Two identical side plates join the parts of a robot's tool head. Datum: the robot's tool face at z = 0, its axis at x = 0; all points are (x, z) in mm.

- M4 screws into the foot at (−92, 4), (−36, 4), (14, 4); into the deck at (40, 74), (96, 74), (140, 74); into a gripper between the plates at (−140.3, 80.6), (−117.5, 48.5).
- A 0.42 kg camera sits outside one plate: M4 at (45, 50), (100, 58). Its plug needs an 18 mm passage at (62, 40).
- An aluminium sheet cover is fixed for good between the plates. Its upper face runs at z = 65.75 from x = −47 to −9 and at z = 97.75 from x = −127 to −56, and peaks near (0, 83).
- The robot's flange, 78 mm across, begins at z = −5. Its centring rim, 63 mm across, rises from there to z = 0 between the plates, whose inner faces are 64 mm apart.
- Head and parts weigh 4 kg beyond the foot, shared by both plates, in any direction.
- 6,000 a year.

All the interfaces lie in one plane, so a flat plate is enough. It is laser cut from 3 mm 5052-H32, which welds well to the cover, then tumbled; paint follows the welding.

Each plate carries about 20 N. In its own plane 3 mm is ample. Across it, foot, deck and cover tie the two plates into a box, so neither has to stand alone.

The upper edge follows the cover and stands 0.25 mm above it on the level runs, which leaves a corner to weld along. The lower edge beside the foot is at z = −2. That puts 6 mm between the foot's screw centres and the edge, and keeps 3 mm clear of the 78 mm body of the robot's flange. The flange's centring rim passes 0.5 mm inside each plate. From there the outline slopes out to deck and gripper.

Both plates have the camera's holes, so one cut part serves either side. Screw holes are 4.5 mm, and the corners are rounded by 2 mm.

The part in CadQuery (millimetres):

```python
"""Tool cheek, lying flat: x is the brief's x, y is the brief's z, and the thickness runs along z."""

import cadquery as cq

CLEAR = {4: 4.5}
DECK = 8
CHEEK = 3
FOOT_X = (-98, 32)
DECK_Z = 70
CHEEK_OUTLINE = [(FOOT_X[1], -2), (84, 36), (148, 65), (148, 80), (25, 80), (0, 84), (-10, 66), (-46, 66), (-55, 98), (-128, 98), (-151, 85), (FOOT_X[0], -2)]
FOOT_SCREWS, DECK_SCREWS = (-92, -36, 14), (40, 96, 140)
LOWER_GRIPPER = dict(tilt=-28, x=-88, z=154, screws=[(2, -17), (7, -56)])
CAMERA_SCREWS = [(45, 50), (100, 58)]
CAMERA_LEAD = (62, 40)
CAMERA_HOLE = 18

FOOT_SPOTS, DECK_SPOTS = [(x, DECK / 2) for x in FOOT_SCREWS], [(x, DECK_Z + DECK / 2) for x in DECK_SCREWS]
place = cq.Location((0, 0, 0), (0, 1, 0), LOWER_GRIPPER["tilt"]) * cq.Location((LOWER_GRIPPER["x"], 0, LOWER_GRIPPER["z"]))
CHEEK_SPOTS = FOOT_SPOTS + DECK_SPOTS + [(place * cq.Location((x, 0, z))).toTuple()[0][::2] for x, z in LOWER_GRIPPER["screws"]]

result = (
    cq.Workplane("XY")
    .polyline(CHEEK_OUTLINE)
    .close()
    .extrude(CHEEK)
    .edges("|Z")
    .fillet(2)
    .faces(">Z")
    .workplane(origin=(0, 0, CHEEK))
    .pushPoints([*CHEEK_SPOTS, *CAMERA_SCREWS])
    .hole(CLEAR[4])
    .faces(">Z")
    .workplane(origin=(0, 0, CHEEK))
    .pushPoints([CAMERA_LEAD])
    .hole(CAMERA_HOLE)
)
```
